Inside a robot's forearm root, a fixed plastic tube of 26 mm outside diameter carries the torch cable. The forearm turns round it by ±190°, at up to 400 deg/s. I need a part that centres the tube in the forearm and keeps four motor leads apart from it and from each other.

It sits in an aluminium bore of 58 mm. A shoulder with an opening of about 54 mm supports it on one side; a steel spindle with a 52 mm bore ends 9 mm from that shoulder. The tube passes right through.

Two leads are 5 mm thick and two are 6.5 mm. They turn with the forearm and come with plugs fitted, up to 22.5 mm across corners. The leads go in before the tube does. There is no lubrication, and the load is only the tube's side push. Make it for 400 robots a year.

The tube rubs here dry, at 7 rad/s × 13 mm = 0.09 m/s under little load. PTFE suits that and doesn't chafe the leads. The ring is turned, then drilled and slotted.

It is 8 mm thick, which leaves 1 mm to the spindle. The outside is 58.08 mm, a light press in the bore. The inside is 26.8 mm, so the tube has 0.4 mm of play all round.

Each lead gets a 9 mm hole at 21 mm radius, 36° apart, with about 4 mm of material between neighbours. The holes end at 25.5 mm radius, just inside the shoulder's opening.

No plug passes a 9 mm hole. It goes through the bore instead, and the lead is then pressed sideways through a slot into its hole. Once the tube is in, it shuts the slots. The narrowest tongue between the slots is only about 2.4 mm wide at the bore, which the small side push allows.

Each slot is 0.5 mm narrower than its lead: 4.5 mm at the two outer holes, which take the 5 mm leads, and 6 mm at the two inner ones. Along a 6.5 mm slot, a 5 mm lead could slide back until it rubs on the tube, and only friction would hold a 6.5 mm lead. Each lead's soft jacket is pressed through with a blunt rod, as no hand fits into the spindle's bore, and the lead then stays at least 2 mm from the tube.

The part in build123d (millimetres):

```python
"""Guide bush.

z runs along the forearm's axis, from the elbow: the face at z = 201 rests on the shoulder, and the one at z = 193 looks toward the spindle.
"""

import math
from typing import NamedTuple
from build123d import *

LEAD_IN = 0.5
WIDE_PLAY = 0.1  # on a seat over 100, which is milled for a bought pilot, and off a pilot that is milled too
GRIP = 0.02  # interference of a press fit
PITCH = {3: 0.5, 4: 0.7, 5: 0.8, 6: 1, 8: 1.25, 10: 1.5, 12: 1.75, 16: 2}
ON_BASE = (Align.CENTER, Align.CENTER, Align.MIN)
AZ = Plane.XY
CENTRE = [(0, 0)]


def polar(radius, angle):
    return radius * math.cos(math.radians(angle)), radius * math.sin(math.radians(angle))


def corners(width, height, x=0, y=0):
    return [(x + i * width / 2, y + j * height / 2) for i, j in ((1, 1), (-1, 1), (-1, -1), (1, -1))]


class Cut(NamedTuple):
    """A feature cut along the z of its frame, from top to bottom.
    kind: face, pocket, seat, drill, sink, ream, tap, slot (from one point to the other) or groove (from cored out to d)."""
    name: str
    kind: str
    frame: Plane
    points: list
    d: float | tuple  # a face or pocket may be (width, height, corner radius)
    top: float
    bottom: float
    cored: float = 0  # the hole that is there before it
    pitch: float = 0
    through: bool = False

    @property
    def way(self):
        return 1 if self.top > self.bottom else -1

    @property
    def lead(self):
        return self.pitch or PITCH[self.d]

    @property
    def tap_drill(self):
        return round(self.d - self.lead + 0.01, 1)

    @property
    def drilled_to(self):
        return self.bottom - self.way * 3 * self.lead


def rods(frame, points, d, z0, z1, mode=Mode.ADD):
    with Locations(frame.offset((z0 + z1) / 2)), Locations(*points):
        Cylinder(d / 2, abs(z1 - z0), mode=mode)


def cones(frame, points, d0, z0, d1, z1, mode=Mode.ADD):
    (z0, d0), (z1, d1) = sorted([(z0, d0), (z1, d1)])
    with Locations(frame.offset(z0)), Locations(*points):
        Cone(d0 / 2, d1 / 2, z1 - z0, align=ON_BASE, mode=mode)


def machine(cuts):
    """Cuts the features into the part that is being built."""
    for cut in cuts:
        if isinstance(cut.d, tuple):
            prism(outline(corners(*cut.d[:2], *cut.points[0]), *cut.d[2:]), cut.frame, cut.bottom, cut.top, mode=Mode.SUBTRACT)
            continue
        if cut.kind in ("slot", "groove"):
            prism(obround(*cut.points, cut.d) if cut.kind == "slot" else annulus(cut.cored, cut.d), cut.frame, cut.bottom, cut.top, mode=Mode.SUBTRACT)
            continue
        rods(cut.frame, cut.points, cut.d, cut.top, cut.bottom, Mode.SUBTRACT)
        if cut.kind == "seat":
            cones(cut.frame, cut.points, cut.d + 2 * LEAD_IN, cut.top, cut.d - 2 * LEAD_IN, cut.top - 2 * cut.way * LEAD_IN, Mode.SUBTRACT)
        if cut.kind == "tap" and not cut.through:
            rods(cut.frame, cut.points, cut.tap_drill, cut.bottom, cut.drilled_to, Mode.SUBTRACT)


def thread(male, d, pitch, start, end):
    return {"male": male, "d": d, "pitch": pitch, "from": tuple(start), "to": tuple(end)}


def stand(frame, points, z, way=1):
    """Places on a face of a frame, with z up (1) or down (-1) its axis."""
    return [frame.location * Pos(*p, z) * Rot(0 if way > 0 else 180, 0, 0) for p in points]


class Pilot(NamedTuple):
    """A centring seat with an O-ring in a step at its mouth, squeezed by a quarter; cord 0: without one."""
    d: float
    face: float
    floor: float
    cord: float = 2

    @property
    def step(self):
        return self.face + math.copysign(0.75 * self.cord, self.floor - self.face)

    def cuts(self, name, frame=AZ, cored=0):
        step = [Cut(f"{name} O-ring step", "pocket", frame, CENTRE, self.d + 2.7 * self.cord, self.face, self.step, cored)] if self.cord else []
        return [*step, Cut(f"{name} seat", "seat", frame, CENTRE, self.d + (WIDE_PLAY if self.d > 100 else 0), self.step, self.floor, cored)]

    def ring_place(self, frame=AZ):
        return stand(frame, CENTRE, (self.face + self.step) / 2)


def steps(z, *sizes):
    """A contour of (radius, z) from z on: each size is (diameter, end), or (diameter, end, diameter at the end) for a cone."""
    points = []
    for d, end, *taper in sizes:
        points += [(d / 2, z), ((taper[0] if taper else d) / 2, end)]
        z = end
    return [p for k, p in enumerate(points) if not k or p != points[k - 1]]


def chamfered(contour, out, size):
    """The contour with its proud square corners broken; out is 1 outside and -1 in a bore."""
    ends = [(contour[0][0] - out * 9, contour[0][1]), *contour, (contour[-1][0] - out * 9, contour[-1][1])]
    points = []
    for (r0, z0), (r, z), (r1, z1) in zip(ends, ends[1:], ends[2:]):
        if z0 == z and r1 == r and out * (r - r0) > size:
            points += [(r - out * size, z), (r, z + size)]
        elif z1 == z and r0 == r and out * (r - r1) > size:
            points += [(r, z - size), (r - out * size, z)]
        else:
            points.append((r, z))
    return points


class Round(NamedTuple):
    """A turned shape about z. grooves: (root diameter, from, to) outside; screws: (male, diameter, pitch, from, to)."""
    outside: list
    inside: list = ()
    edge: float = LEAD_IN
    grooves: list = ()
    screws: list = ()
    drilled: bool = False

    @property
    def skin(self):
        return chamfered(self.outside, 1, self.edge)

    @property
    def bore(self):
        return chamfered(self.inside, -1, self.edge) if self.inside and not self.drilled else list(self.inside)

    @property
    def threads(self):
        return [thread(male, d, pitch, (0, 0, a), (0, 0, b)) for male, d, pitch, a, b in self.screws]


def spin(points, frame=AZ, mode=Mode.ADD, rounds=()):
    """Revolves a half section of (radius, z) about the frame's axis; rounds: (corner, radius)."""
    with BuildSketch() as half:
        with BuildLine():
            Polyline(*points, close=True)
        make_face()
        for k, radius in rounds:
            fillet(half.vertices().sort_by_distance((*points[k], 0))[0], radius)
    revolve((frame.location * Rot(90, 0, 0) * half.sketch).faces(), Axis(frame.origin, frame.z_dir), mode=mode)


def turn(shape):
    skin = shape.skin
    spin(skin + (shape.bore[::-1] or [(0, skin[-1][1]), (0, skin[0][1])]))
    for d, a, b in shape.grooves:
        rim = max(r for r, z in skin) + 1
        spin([(d / 2, a), (rim, a), (rim, b), (d / 2, b)], mode=Mode.SUBTRACT)


def prism(sketch, frame, z0, z1, taper=0.0, mode=Mode.ADD):
    """Extrudes a sketch along the frame's axis from z0 to z1."""
    face = frame.offset(z0).location * sketch.face()
    way = frame.z_dir * math.copysign(1, z1 - z0)
    extrude(face if face.normal_at().dot(way) > 0 else -face, abs(z1 - z0), taper=taper, mode=mode)


def outline(points, radius=0.0):
    with BuildSketch() as flat:
        with BuildLine():
            Polyline(*points, close=True)
        make_face()
        if radius:
            fillet(flat.vertices(), radius)
    return flat.sketch


def obround(a, b, width):
    with BuildSketch() as flat:
        SlotCenterPoint(((a[0] + b[0]) / 2, (a[1] + b[1]) / 2), b, width)
    return flat.sketch


def annulus(bore, d):
    with BuildSketch() as flat:
        Circle(d / 2)
        Circle(bore / 2, mode=Mode.SUBTRACT)
    return flat.sketch


FOREARM_ROOT = 187
ROOT_PILOT = Pilot(58, FOREARM_ROOT, FOREARM_ROOT + 14, 1.5)
GUIDE_D = 26
GUIDE_BORE = 20
BUSH_X = (ROOT_PILOT.floor - 8, ROOT_PILOT.floor)
LEAD_RADIUS, LEAD_ANGLES, SLOT_WIDTHS = 21, (-54, -18, 18, 54), (4.5, 6, 6, 4.5)  # each slot is 0.5 narrower than its lead, which can't slide back to the tube
LEAD_HOLES = Cut("lead holes", "drill", AZ, [polar(LEAD_RADIUS, angle) for angle in LEAD_ANGLES], 9, BUSH_X[1], BUSH_X[0], through=True)
LEAD_SLOTS = [Cut("lead slot", "slot", AZ, [polar(r, angle) for r in (GUIDE_BORE / 2, LEAD_RADIUS)], width, BUSH_X[1], BUSH_X[0] - 0.5) for angle, width in zip(LEAD_ANGLES, SLOT_WIDTHS)]
GUIDE_BUSH = Round(steps(BUSH_X[0], (ROOT_PILOT.d + 4 * GRIP, BUSH_X[1])), steps(BUSH_X[0], (GUIDE_D + 0.8, BUSH_X[1])), edge=1)

with BuildPart() as bush:
    turn(GUIDE_BUSH)
    machine([LEAD_HOLES, *LEAD_SLOTS])

result = bush.part
```
